A drone's 12.5 kg battery pack slides sideways into an open cage, of which this part is the floor and both ends. From the centre of the floor's underside (x toward the open side, y along the pack, z up), the pack is 165 mm wide with end guides 625 mm apart; its dock is held from below by two M5 screws at x = -47, y = ±45; a 6 mm locking pin enters each end at x = 74, z = 203; a side wall is joined on at x = -89, and a gate shuts at x = 89 on hinge leaves fixed under the floor at y = ±175. A landing skid passes 22 mm below, spray and wash water must run out, and 300 are needed a year.

Floor and ends make one U, so a single 2 mm blank of 5052-H32, cut by laser and bent up, does the job; the alloy bends and welds well, and the side wall and hinge leaves are welded on before powder coating.

The U is 178 mm wide and 630 mm long outside. That leaves 626 mm inside, or 0.5 mm at each of the pack's guides. So close a fit needs a lead-in: the open edge of each end is bent outward by 30 degrees for 10 mm, between 20 and 175 mm up.

The ends are 215 mm high, which takes in the pin holes, 6.6 mm across. Each is opened up round a cross brace of 17 mm bars, which keeps it stiff in its own plane. Five windows in the floor, four of them 140 x 92 mm, save weight and let water out, and leave solid metal under the dock.

The model, in build123d:

```python
"""Cage tray."""

import math
from build123d import *

CLEAR = {3: 3.4, 4: 4.5, 5: 5.5, 6: 6.6}
CAGE = (182, 630, 215)
CAGE_T = 2
CAGE_RIM = 19
CAGE_BAR = 17
CAGE_FLARE = (10, 30, 20, 175)
DOCK_X = -47
DOCK_SCREW_Y = 45
KNOB_AT = (74, 203)
UP = (0, 0, 1)


def polar(r, angle, z=0.0):
    return (r * math.cos(math.radians(angle)), r * math.sin(math.radians(angle)), z)


def braced_bay(width, height):
    """The four openings round a cross brace."""
    with BuildSketch() as bay:
        Rectangle(width, height)
        for s in (1, -1):
            Rectangle(2 * (width + height), CAGE_BAR, rotation=s * math.degrees(math.atan2(height, width)), mode=Mode.SUBTRACT)
        fillet(bay.vertices(), 2)
    return bay.sketch


TRAY_W = CAGE[0] - 2 * CAGE_T
DOCK_SCREWS = [(DOCK_X, s * DOCK_SCREW_Y) for s in (1, -1)]


def tray_floor_openings():
    with BuildSketch() as openings:
        with Locations(*[(0, s * y) for s in (1, -1) for y in (118, 232)]):
            RectangleRounded(TRAY_W - 2 * CAGE_RIM, 92, 12)
        with Locations((34, 0)):
            RectangleRounded(72, 100, 12)
        with Locations(*DOCK_SCREWS):
            Circle(CLEAR[5] / 2)
    return openings.sketch


def tray_end_openings():
    with BuildSketch() as openings:
        with Locations((0, CAGE[2] / 2)):
            add(braced_bay(TRAY_W - 2 * CAGE_RIM + 6, CAGE[2] - 2 * CAGE_RIM))
        with Locations(KNOB_AT):
            Circle(CLEAR[6] / 2)
    return openings.sketch


def flare_section():
    """Each end wall bends outward at its open edge, to lead the pack in."""
    t, x, y, (length, angle, *_) = CAGE_T, TRAY_W / 2, CAGE[1] / 2, CAGE_FLARE
    bends = [(Vector(x + r * math.tan(math.radians(angle / 2)), y + t - r), r) for r in (2 * t, t)]
    ends = [at + Vector(polar(length + at.X - x, angle)) for at, _ in bends]
    with BuildSketch() as flare:
        Polygon((x - t, y - t), bends[0][0], *ends, bends[1][0], (x - t, y), align=None)
        for at, r in bends:
            fillet(flare.vertices().sort_by_distance(at)[0], r)
        mirror(about=Plane.XZ)
    return flare.sketch


t, half, h = CAGE_T, CAGE[1] / 2, CAGE[2]
with BuildPart() as tray:
    with BuildSketch(Plane.YZ) as section:
        Polygon((-half, h), (-half, 0), (half, 0), (half, h), (half - t, h), (half - t, t), (t - half, t), (t - half, h), align=None)
        fillet(section.vertices().group_by(Axis.Y)[1], t)
        fillet(section.vertices().group_by(Axis.Y)[0], 2 * t)
    extrude(amount=TRAY_W / 2, both=True)
    extrude(Plane.XY.offset(CAGE_FLARE[2]) * flare_section(), amount=CAGE_FLARE[3] - CAGE_FLARE[2], dir=UP)
    extrude(tray_floor_openings(), amount=t, mode=Mode.SUBTRACT)
    extrude(Plane.XZ * tray_end_openings(), amount=CAGE[1], both=True, mode=Mode.SUBTRACT)

result = tray.part
```
